A robot's spring balancer swings between two cast ears. One of these parts goes through each ear from outside and carries the balancer's bearing. Distances run inward from the ear's outer face.

- Ear: 41 mm thick, bored 60 mm, with a flat boss 126 mm across.
- Lip seal for a 60 mm shaft, from 46 to 54 mm. Its lip looks outward, so that old grease can lift it; it lies at 47 to 49 mm and is 57.5 mm across when free.
- Roller bearing, bore 50 mm, from 54 to 76 mm. It is already in the balancer, with nothing to back its inner ring, so it must not be pressed on.
- The balancer's bore ends at 78 mm.
- Radial load about 16 kN; the balancer swings only some 25°.
- The bearing is greased from outside the ear. Dusty hall.
- Two per machine, 600 a year.

Bending is mild: 16 kN acts 24 mm beyond the ear's inner face, which gives about 18 MPa in a 60 mm section. Wear decides the steel, as the seal and the rollers' ring both sit on the pin. I turn it from 42CrMo4.

The shoulder is 59.96 mm and 53.5 mm long, so it fills the ear and goes on as the seal's track. It stops 0.5 mm short of the bearing. The 49.98 mm journal slides into the ring with 0.02 mm of play, and no press force passes through the rollers. The pin ends at 76 mm, 2 mm clear of the bore's end.

The shoulder's end has to open the seal's lip as the pin goes in. A plain 1 mm chamfer would start at 57.96 mm, about 0.5 mm wider than the free lip, and could fold or cut it. So the shoulder has a smooth lead-in from 56 mm to the full diameter, 3.5 mm long. It reaches the full diameter at 50 mm, 1 mm past the lip.

A flange 122 mm across and 10 thick fits on the boss, held by twelve M10 screws on a 98 mm circle. An 8 mm hole along the axis, with an M10 port in the flange, takes grease to the space behind the bearing.

The model, in CadQuery:

```python
"""Trunnion pin."""

import cadquery as cq

SLIP = 0.04
JOURNAL_PLAY = 0.02  # g6, for pins that enter a bearing blind, so that no press force passes the rollers
PITCH = {4: 0.7, 5: 0.8, 6: 1, 8: 1.25, 10: 1.5, 12: 1.75, 16: 2, 20: 2.5, 24: 3}
CLEAR = {4: 4.5, 5: 5.5, 6: 6.6, 8: 9, 10: 11, 12: 13.5, 16: 17.5, 20: 22}

flange_d, flange = 122, 10
shoulder_d, shoulder = 60, 53.5
journal_d, journal = 50, 22.5
circle, screws, screw = 98, 12, 10
SEAL_LEAD_IN = (56, 3.5)  # diameter at the shoulder's end, less than the seal's free lip, and length; smooth, without burrs
grease_port, grease_port_depth, grease_way = 10, 12, 8

flange_r = flange_d / 2
shoulder_r = (shoulder_d - SLIP) / 2
journal_r = (journal_d - JOURNAL_PLAY) / 2
end = -shoulder - journal

# A flanged pin, its flange on z = 0 and its journal toward -z.
pin = (
    cq.Workplane("XZ")
    .polyline([
        (0, end),
        (journal_r - 1, end),
        (journal_r, end + 1),
        (journal_r, -shoulder),
        (SEAL_LEAD_IN[0] / 2, -shoulder),
        (shoulder_r, SEAL_LEAD_IN[1] - shoulder),
        (shoulder_r, 0),
        (flange_r - 0.5, 0),
        (flange_r, 0.5),
        (flange_r, flange - 1),
        (flange_r - 1, flange),
        (0, flange),
    ])
    .close()
    .revolve(360, (0, 0, 0), (0, 1, 0))
)

# flange screws
pin = (
    pin.faces(">Z").workplane(origin=(0, 0, flange))
    .polarArray(circle / 2, 180 / screws, 360, screws)
    .hole(CLEAR[screw], flange)
)

# grease port, tapped, and grease way
pin = (
    pin.faces(">Z").workplane(origin=(0, 0, flange))
    .cboreHole(
        grease_port - PITCH[grease_port],
        grease_port,
        grease_port_depth,
        grease_port_depth + 3 * PITCH[grease_port],
    )
    .faces(">Z").workplane(origin=(0, 0, flange))
    .hole(grease_way)
)

result = pin
```
